A motor's three phases leave its connection board on three pins in a row, 4.2 mm apart, that enter a bought plug made for 1.5 mm round pins. The middle pin is straight. The outer two have to start elsewhere, because their board holes (1.7 mm) lie 8.44 mm to the side of their places in the row. This part is the outer pin; two per motor, 40,000 a year.

Heights count from the board's upper face. The board is 1.6 mm thick and the pin is soldered in it, standing 1 mm out below. Other solder joints rise 1 mm above the board and must not be touched. From 6.5 mm up the pin runs in a plastic block and must be straight. Its tip is at 16 mm. Current is 5.6 A continuous, 17.7 A in short peaks.

The plug fixes the diameter at 1.5 mm. That gives 1.77 mm² of section, so the peak is 10 A/mm² and the continuous current about 3 A/mm², easy for brass. C260 bends well cold and is stiff enough to be pushed into a plug.

Cut wire with two right-angle bends covers the 8.44 mm sideways. A stamped pin would be square in section, which the round sockets don't want.

The bends have a 2 mm radius on the wire's middle. I put the level run 4.5 mm up. The upper bend then ends at exactly 6.5 mm, where the block begins, and the wire's underside passes 2.75 mm above the other solder joints.

Both bends lie in one plane, so the same pin serves left and right, simply turned round. The ends are chamfered by 0.3 mm to find the hole and the socket, and the pin is tinned for soldering and contact.

The model, in FreeCAD:

```python
"""Cranked pin."""

import math
import FreeCAD as App
import Part
from FreeCAD import Vector

TEETH = 12
TOOTH_ANGLE = 360 / TEETH
BOARD_T = 1.6
SOLDER_END = 1                      # wires and pins stand this far through the board
PIN_D = 1.5
PIN_CHAMFER = 0.3
PIN_AT = (24, 2.6)                  # radius, and degrees from a tooth's middle: half way between its wire ends
PIN_PITCH = 4.2                     # in the terminal block
PIN_CRANK = (4.5, 2)                # height over the board, radius
PIN_TIP = 16


def polar(radius, degrees):
    return radius * math.cos(math.radians(degrees)), radius * math.sin(math.radians(degrees))


def bent_wire(corners, d):
    """Round wire that leaves its first point along Z. At each (corner, radius) it turns a right angle."""
    parts = []
    here = corners[0][0]
    for (corner, radius), (after, _) in zip(corners[1:], corners[2:]):
        heading, leaving = (corner - here).normalize(), (after - corner).normalize()
        start, end = corner - heading * radius, corner + leaving * radius
        parts.append(Part.makeCylinder(d / 2, (start - here).Length, here, heading))
        disc = Part.Face(Part.Wire(Part.makeCircle(d / 2, start, heading)))
        parts.append(disc.revolve(start + leaving * radius, heading.cross(leaving), 90))
        here = end
    last = corners[-1][0] - here
    parts.append(Part.makeCylinder(d / 2, last.Length, here, last))
    return parts[0].multiFuse(parts[1:]).removeSplitter()


def crank_offset():
    """From an outer pin's place in the terminal block to its hole in the board, a tooth further round."""
    return Vector(*polar(PIN_AT[0], TOOTH_ANGLE), 0) - Vector(PIN_AT[0], PIN_PITCH, 0)


def crank_corners():
    (height, radius), reach = PIN_CRANK, crank_offset().Length
    return [(Vector(0, 0, PIN_TIP), 0), (Vector(0, 0, height), radius), (Vector(reach, 0, height), radius), (Vector(reach, 0, -BOARD_T - SOLDER_END), 0)]


pin = bent_wire(crank_corners(), PIN_D)
ends = [e for e in pin.Edges if any(abs(e.CenterOfMass.z - z) < 1e-4 for z in (PIN_TIP, -BOARD_T - SOLDER_END))]
pin = pin.makeChamfer(PIN_CHAMFER, ends)

result = pin
Part.show(result)
```
